- Seals a plastic cap on a cast joint housing against dust and splashing water (IP54). The cap comes off for service and goes back on the same seal.
- Datum: joint axis z, z = 0 on the side neck's axis, neck toward +x.
- Housing rim: milled flat, 2.8 mm wide, in a plane that rises from z = 18.1 at x = -60.6 to z = 60.6 at x = 58.5. Its outer edge has a radius of 59.0 at the back and 58.1 at the neck.
- Cap edge: 3 mm wide, on an arc through (x, z) = (-60.6, 20.4), (0, 43.4), (58.5, 62.9). Its outer radius is 60.5 at the back, 60.0 at the sides and 59.2 at the neck.
- A loose trim ring stands round the rim's outside.
- Rim, cap and cap posts together stray by up to 0.35 mm in height.
- Four M3 screws pull the cap down on to fixed posts.
- Yearly need: 3,000.

The gap is not even. Between the flat rim and the curved cap edge it is 2.3 mm high at back and neck, and 3.7 mm at the sides. A strip cut from sheet has one thickness and would leak at the sides or hold the cap up at the ends, so the ring is moulded to shape: flat below, curved above.

It is drawn 0.7 mm higher than the gap, so 3.0 mm at the ends and 4.4 mm at the sides. That is a squeeze of 23 % and 16 %. If all 0.35 mm of scatter goes the wrong way, half the squeeze is left.

Soft silicone keeps the force low enough for a plastic cap on four M3 screws. The section is 2.4 mm wide, which leaves 0.4 mm of the rim free on the inside. The cap's edge stands further out than the rim, so it presses only on the outer 1.4 to 1.9 mm of the section, but does so all the way round. The trim ring holds it on the outside, so it needs no groove and no glue and lifts out with the cap off.

The part in FreeCAD (millimetres):

```python
"""Large gasket."""

import math

import FreeCAD as App
import Part
from FreeCAD import Vector

RUNNING_GAP = 0.6
TRIM_THICK = 1.4
TRIM_PROUD = 0.4
TRIM_PLAY = 0.2
TRIM_END_PLAY = 0.4
GASKET_WIDE, GASKET_SQUEEZE, RIM_DROP = 2.4, 0.7, 1.9  # soft silicone on a milled rim, squeezed 16 to 23 % by 150 N; rim, post and cap stray by 0.35 together

# The joint's frame: z along the joint toward the cap, 0 on the neck's axis, the neck along +x.
r, belly, crown_r, crown_z = 58.5, 60.6, 58.8, 70
top, out = 78, 79
trim_high = (20, 43, 62.5)
band_wide, band_at = 8, 12.5  # to hide the M4 heads
band_low = band_at - band_wide / 2  # from a seam
band_top = -out + band_low + band_wide
mouth = band_top + RUNNING_GAP  # the housing's end


def barrel_arc():
    """The one arc that housing and cap share."""
    return Part.Arc(Vector(r, 0, mouth), Vector(belly, 0, 0), Vector(crown_r, 0, crown_z)).toShape()


def barrel_r(z):
    circle = barrel_arc().Curve
    return circle.Center.x + math.sqrt(circle.Radius**2 - (z - circle.Center.z) ** 2)


def trim_r(z, inset=0):
    """The trim is a cone, so that it has draft; the housing's rim follows it."""
    high = trim_high[2]
    return belly + TRIM_PROUD + (barrel_r(high) + 0.1 - belly) * z / high - inset


def rim_cone(inset):
    low, high = -5, top
    return Part.makeCone(trim_r(low, inset), trim_r(high, inset), high - low, Vector(0, 0, low))


outer = TRIM_THICK + TRIM_PLAY
ring = rim_cone(outer).cut(rim_cone(outer + GASKET_WIDE))

# The trim's upper edge sweeps from the back of the barrel up to the neck.
lift = TRIM_END_PLAY + GASKET_SQUEEZE
back, middle, neck = [Vector(x, -belly, z) for x, z in zip((-belly, 0, r), trim_high)]
up = Vector(0, 0, lift)
upper = Part.Arc(back + up, middle + up, neck + up).toShape()

# The housing's rim is flat, and slants under the ends of the trim's upper edge.
down = Vector(0, 0, -RIM_DROP)
lower = Part.makePolygon([neck + up, neck + down, back + down, back + up])

side = Part.Face(Part.Wire([upper] + lower.Edges))
result = ring.common(side.extrude(Vector(0, 2 * belly, 0)))
Part.show(result)
```
